A mower's cutting unit hangs in a steep screw that would turn by itself. Three of these pieces, between three plain thread pieces, line the drum and must click the cup into seven settings.

Datum: drum axis, and the ring that the piece stands on.

- Drum: 133 mm high, bore radius 79 mm at the top and 80.4 mm at the ring; keys up to 4 mm wide every 60°, reaching in to 72.4 mm. End lips up to 69.8 mm radius hold the piece outward.
- Cup: radius 63 mm. Every 60° it has an upright notch between two ramps, which rise at 45° to 65.5 mm radius. At every setting the notches stand halfway between the drum's keys; at the lowest the ramps span z = 0 to 46.6.
- Each 60° turn, anticlockwise seen from above, lifts the cup 13.8 mm. Six thread ridges, 69.6 mm in radius and 13.8 mm apart, pass the piece; midway between them at the lowest setting, halfway between two keys, is z = 11.9.
- Hold 2 N m from the braking blade plus 0.4 N m from weight, both toward the lower cut; two hands must still turn it.
- 12,000 a year.

The springs must flex at every change of height and never rust, so I mould them into the piece itself. Acetal is springy and slides well.

- Slits in a 1.6 mm plate free nine fingers, 13.8 mm apart. The ramps are long enough to meet three of them at each of the seven settings, so nine noses work across the three pieces.
- Fingers and slits follow the thread's slope, midway between the passing ridges.
- Each finger is 8.4 mm wide with its nose 20 mm from its root, about 2.9 N/mm. Lifting 2 mm over a ramp strains it 1.2%.
- Nine noses then press with about 52 N. On 45° ramps at 65 mm radius that is about 3.4 N m before friction; how it differs by direction is to be tested.
- Noses are 0.3 mm oversize, so they press on both ramps at rest and do not rattle.
- Eight ribs behind the plate, between the fingers, make the fingers bend and not the plate.

The model, in FreeCAD:

```python
"""Detent insert. The drum's axis is z; the ring that the piece stands on lies at z = 157 here."""

import math
import FreeCAD as App
import Part
from FreeCAD import Vector

SIDES = (-1, 1)
DRAFT = 0.6  # degrees, on hidden walls and ribs
SLOPE = math.tan(math.radians(DRAFT))
LEAD = 83
CUP_R = 63
CUP_BAND = 157
CUP_TOP = 207
STARTS = 6
THREAD_Z = (162, 201)  # where the ridges begin and end
PITCH = LEAD / STARTS
RAMP_R = 65.5
BUMP_R = 63.5
INSERT_R, INSERT_BOTTOM, FINGER_ROOT, FINGER_PRELOAD = 70, CUP_BAND, -20, 0.3
DETENT_RIB_R, DETENT_RIB_T = 77, 0.9
DETENT_INSERT_T = 1.6
DRUM_R = 79
DRUM_TOP = CUP_TOP + LEAD
KEY_W = 4


def rect(w, l, x=0.0, y=0.0):
    return [(x + w / 2, y - l / 2), (x + w / 2, y + l / 2), (x - w / 2, y + l / 2), (x - w / 2, y - l / 2)]


def polygon(corners):
    points = [Vector(*p) for p in corners]
    return Part.Face(Part.makePolygon(points + points[:1]))


def bar(a, b):
    """A solid with flat faces between two polygons."""
    sides = [[a[k - 1], a[k], b[k], b[k - 1]] for k in range(len(a))]
    return Part.makeSolid(Part.makeShell([polygon(corners) for corners in (a, b, *sides)]))


def turned(profile):
    """A solid of revolution about z, from corners (r, z), with its seam at -x."""
    return polygon([(-r, 0, z) for r, z in profile]).revolve(Vector(0, 0, 0), Vector(0, 0, 1), 360)


def tube(outer, bore, length):
    return turned([(bore / 2, 0), (outer / 2, 0), (outer / 2, length), (bore / 2, length)])


def thread_height(angle, start=0):
    return THREAD_Z[0] + start * PITCH + LEAD * angle / 360


def drum_bore(z):
    return DRUM_R + SLOPE * (DRUM_TOP - z)


def insert_wedge(by):
    """An insert's share of the circle, `by` away from the middle of the drum's keys."""
    half = math.pi / STARTS
    apex = by / math.sin(half)
    corners = [(apex, 0), (apex + 100, -100 * math.tan(half)), (apex + 100, 100 * math.tan(half))]
    return polygon([(x, y, 100) for x, y in corners]).extrude(Vector(0, 0, 220))


def insert_channel(thickness):
    """A curved plate that stands off the drum's wall on two rails."""
    top = DRUM_TOP - 0.1
    channel = turned([(INSERT_R, INSERT_BOTTOM), (drum_bore(INSERT_BOTTOM) - 0.1, INSERT_BOTTOM), (DRUM_R - 0.1, top), (INSERT_R, top)])
    channel = channel.common(insert_wedge(KEY_W / 2 + 0.15))
    core = Part.makeCylinder(INSERT_R + thickness, 240, Vector(0, 0, 90))
    core.rotate(Vector(0, 0, 0), Vector(0, 0, 1), 180)
    return channel.cut(insert_wedge(KEY_W / 2 + 0.15 + thickness).cut(core))


rise = LEAD / (2 * math.pi * INSERT_R)
at = lambda y, z: (y, z + rise * y)
levels = [thread_height(0, k + 0.5) for k in range(9)]
slit = [(FINGER_ROOT, -5.4), (6.6, -5.4), (6.6, 5.4), (FINGER_ROOT, 5.4), (FINGER_ROOT, 4.2), (5.4, 4.2), (5.4, -4.2), (FINGER_ROOT, -4.2)]
tip, side = BUMP_R - CUP_R + 0.5 + FINGER_PRELOAD, RAMP_R - CUP_R + 0.8 + FINGER_PRELOAD  # each nose presses on both its ramps
nose = [(BUMP_R, -tip), (RAMP_R + 0.3, -side), (INSERT_R + 0.5, -side - 0.3), (INSERT_R + 0.5, side + 0.3), (RAMP_R + 0.3, side), (BUMP_R, tip)]

# from rail to rail between the fingers, so that the fingers bend and not their plate
across = lambda x, z: [(x, *at(u, z + v)) for u, v in rect(DRUM_R, DETENT_RIB_T + 2 * SLOPE * (DETENT_RIB_R - x))]
rib_space = tube(2 * DETENT_RIB_R, 2 * INSERT_R + DETENT_INSERT_T, DRUM_TOP).common(insert_wedge((KEY_W + DETENT_INSERT_T) / 2))
ribs = [bar(across(CUP_R - 3, z + PITCH / 2), across(DRUM_R, z + PITCH / 2)).common(rib_space) for z in levels[:-1]]

detent_insert = insert_channel(DETENT_INSERT_T).multiFuse(ribs).removeSplitter()
# slits that free nine spring fingers
slits = [polygon([(0, *at(u, z + v)) for u, v in slit]).extrude(Vector(DRUM_R, 0, 0)) for z in levels]
detent_insert = detent_insert.cut(Part.makeCompound(slits))
noses = [bar(*[[(x, *at(y, z + s * (1.5 + 0.03 * (x - BUMP_R)))) for x, y in nose] for s in SIDES]) for z in levels]
detent_insert = detent_insert.multiFuse(noses).removeSplitter()

result = detent_insert
Part.show(result)
```
